Behind an interlocked door, a screwdriver-turned stud swings an arm that presses a catch out of the door's hook. Sizes run from the stud's axis, seen from outside; depths from the door's inner face.
- Stud: 4.5 mm square, shoulder 2.4 mm deep, turning clockwise.
- Catch finger: level bar starting 22.5 mm right, 13.7 to 18.3 mm deep, top up to 3.4 mm above the axis. It resists with 5 N. Press it 2 mm clear of the hook's edge, which is 3 mm below the axis.
- Hook plate: upright, 39 to 41 mm right. A window in it, open to 8 mm deep, has edges 3 mm above and 18.9 mm below the axis; these can stop the arm both ways.
- Return spring: 8.2 mm inside, upper seat 18 mm left, 22 mm up and 11 mm deep. It gives 10 N at 25 mm length and 1.09 N/mm more when compressed.
- Indoor air; one per door, 3,000 yearly.

One bent plate can do three jobs here: press the catch, stop the turn and seat the spring. It is 2.28 mm mild steel, laser-cut, bent twice and zinc plated. The forces are small, about 5 N x 31 mm + 16.6 N x 18 mm = 0.45 N·m at full turn.

The pressing flange stands 31 mm to the right, short of the hook plate. Its lower edge is 5.5 mm above the axis, so at rest it clears a raised finger by 2 mm. After 19 degrees its lowest corner is 5.3 mm below the axis, and the finger is 2.3 mm clear of the hook. The flange reaches 24 mm deep, 6 mm past the finger.

A tongue 7.5 mm high runs through the hook plate's window. Its upper edge rests on the window's top, and its lower edge meets the bottom at 19 degrees. A hard twist therefore ends on the plate and not on the catch.

The left flange carries a 4 mm wide tongue that enters the spring.

CAD program (FreeCAD, mm):

```python
"""Defeater arm.

The origin is on the stud's axis, at the plate's outer face, 2.4 mm behind the door's inner face.
Seen from outside, x points right, y up and z toward the viewer.
"""

import math

import FreeCAD as App
import Part
from FreeCAD import Vector

GA13 = 2.28
GA14 = 1.9
GA16 = 1.52
STUD_SQUARE = 4.5
SPRING_D = 10
TONGUE = (4, 6)
HOOK_X = 40
DEFEAT_TONGUE = (-4.5, 3)
DEFEAT_SEAT = Vector(-18, -3, -11)
DEFEAT_SHOULDER = GA16 + GA14 + 0.5


def folded(start, x, z, t):
    """Section of sheet bent down from the plate, about its middle line, with inner radius t."""
    side = 1 if x > start else -1
    cx, cz = x - side * 1.5 * t, -2 * t  # centre of the bend

    def on_bend(radius, angle):
        a = math.radians(angle)
        return Vector(cx + side * radius * math.cos(a), 0, cz + radius * math.sin(a))

    outer = [on_bend(2 * t, a) for a in (90, 45, 0)]
    inner = [on_bend(t, a) for a in (0, 45, 90)]
    top, bottom = Vector(start, 0, 0), Vector(start, 0, -t)
    outer_end, inner_end = Vector(x + side * t / 2, 0, z), Vector(x - side * t / 2, 0, z)
    edges = [
        Part.LineSegment(top, outer[0]).toShape(),
        Part.Arc(*outer).toShape(),
        Part.LineSegment(outer[2], outer_end).toShape(),
        Part.LineSegment(outer_end, inner_end).toShape(),
        Part.LineSegment(inner_end, inner[0]).toShape(),
        Part.Arc(*inner).toShape(),
        Part.LineSegment(inner[2], bottom).toShape(),
        Part.LineSegment(bottom, top).toShape(),
    ]
    return Part.Face(Part.Wire(edges))


def tongue(t):
    """Stands in the end of a spring, whose seat is the origin."""
    width, length = TONGUE[0], 2 * TONGUE[1]
    blank = Part.makeBox(t, length, width, Vector(-t / 2, -length / 2, -width / 2))
    corners = [e for e in blank.Edges if abs(e.Length - t) < 1e-6]
    return blank.makeFillet(1.5, corners)


# A screwdriver turns it against its spring, and the long flange presses the catch's finger down
t, (under, rest), seat = GA13, DEFEAT_TONGUE, DEFEAT_SEAT + Vector(0, 0, DEFEAT_SHOULDER - GA16)
low, high, root, presser, edge, depth = -10, 17, 24, 31, 5.5, 22

outline = [(-12, low), (6, low), (root, under), (HOOK_X + 5, under), (HOOK_X + 5, rest), (root, rest), (root, high), (root - 4, high),
           (-6, 7), (-12, seat.y)]
points = [Vector(x, y, 0) for x, y in outline]
lever = Part.Face(Part.makePolygon(points + points[:1])).extrude(Vector(0, 0, -t))
square = STUD_SQUARE + 0.1
lever = lever.cut(Part.makeBox(square, square, t + 2, Vector(-square / 2, -square / 2, -t - 1)))

parts = []
for start, x, z, y0, y1 in ((root, presser, -depth, edge, high), (-12, seat.x, seat.z - SPRING_D / 2 - 1, low, seat.y)):
    section = folded(start, x, z, t).translated(Vector(0, y0, 0))
    parts.append(section.extrude(Vector(0, y1 - y0, 0)))
parts.append(tongue(t).translated(seat))

result = lever.multiFuse(parts).removeSplitter()
Part.show(result)
```
